This shaft carries the rotor and propeller of an open, air-cooled drone motor that turns at up to 11,250 rpm. Heights count from the lower face of the lower bearing. Two 696 bearings (6 mm bore) sit at 0 to 5 mm and 16 to 21 mm, with a 6 × 1 mm O-ring above them to take up end play. The rotor's hub, with a 6.5 mm reamed bore, runs from 22.8 to 29 mm. On it stand an 11 mm propeller hub with a 6.1 mm bore, a 1.6 mm washer and a 7 mm M6 lock nut. The propeller pulls up with 48 N, which an M3 screw and washer under the lower bearing must hold. Torque goes straight from rotor to propeller. 1,200 are needed a year.

Two bearings, a pressed hub and a clamped propeller share one axis, so everything is turned on one piece and the fits are ground. Stainless 420 can be hardened and resists rust in a motor that is open to the air.

The journal is 6 mm for both bearings. An 8 mm collar, 1 mm thick, ends 0.8 mm above the upper bearing and squeezes the O-ring by 0.2 mm. The collar's other face carries the rotor's hub, so the nut clamps hub, propeller and washer against it.

The press seat is 6.53 mm, which gives 0.03 mm of interference. Being larger than the M6 thread, it lets the hub slide freely past the thread before it bites. A short taper leads it on. The top is at 50.5 mm, 1.9 mm past the nut. The foot is tapped M3, 7 mm deep, for the end screw.

The part in CadQuery (millimetres):

```python
"""Shaft."""

import cadquery as cq

M3_CORE = 2.5
MOTOR_H = 32.5
BASE_H = 24.5
BEARING_BORE = 6
BEARING_W = 5
BEARING_Z = (3.5, BASE_H - BEARING_W)
SHAFT_PRESS = 0.03
BELL_HUB_Z = 26.3
SEAT_D, COLLAR_D, COLLAR_T = 6.5, 8, 1
SHAFT_TOP = 54
SHAFT_TAP = 7


def make_shaft():
    """Journal for both bearings, collar, press seat for the bell, and the propeller's seat with its M6 thread.
    z = 3.5 is the lower face of the lower bearing, from which the brief counts its heights."""
    r, seat, foot, collar = BEARING_BORE / 2, (SEAT_D + SHAFT_PRESS) / 2, BEARING_Z[0], BELL_HUB_Z - COLLAR_T
    shaft = (
        cq.Workplane("XZ")
        .polyline([
            (0, foot), (r - 0.3, foot), (r, foot + 0.3), (r, collar), (COLLAR_D / 2, collar), (COLLAR_D / 2, BELL_HUB_Z), (seat, BELL_HUB_Z),
            (seat, MOTOR_H - 0.8), (r, MOTOR_H - 0.2), (r, SHAFT_TOP - 0.7), (r - 0.7, SHAFT_TOP), (0, SHAFT_TOP)])
        .close()
        .revolve(360, (0, 0, 0), (0, 1, 0))
    )
    bottom = cq.Workplane("XY", origin=(0, 0, foot))
    return (
        shaft
        .cut(bottom.circle(1.5).extrude(SHAFT_TAP))
        .cut(bottom.circle(M3_CORE / 2).extrude(SHAFT_TAP + 2))
    )


result = make_shaft()
```
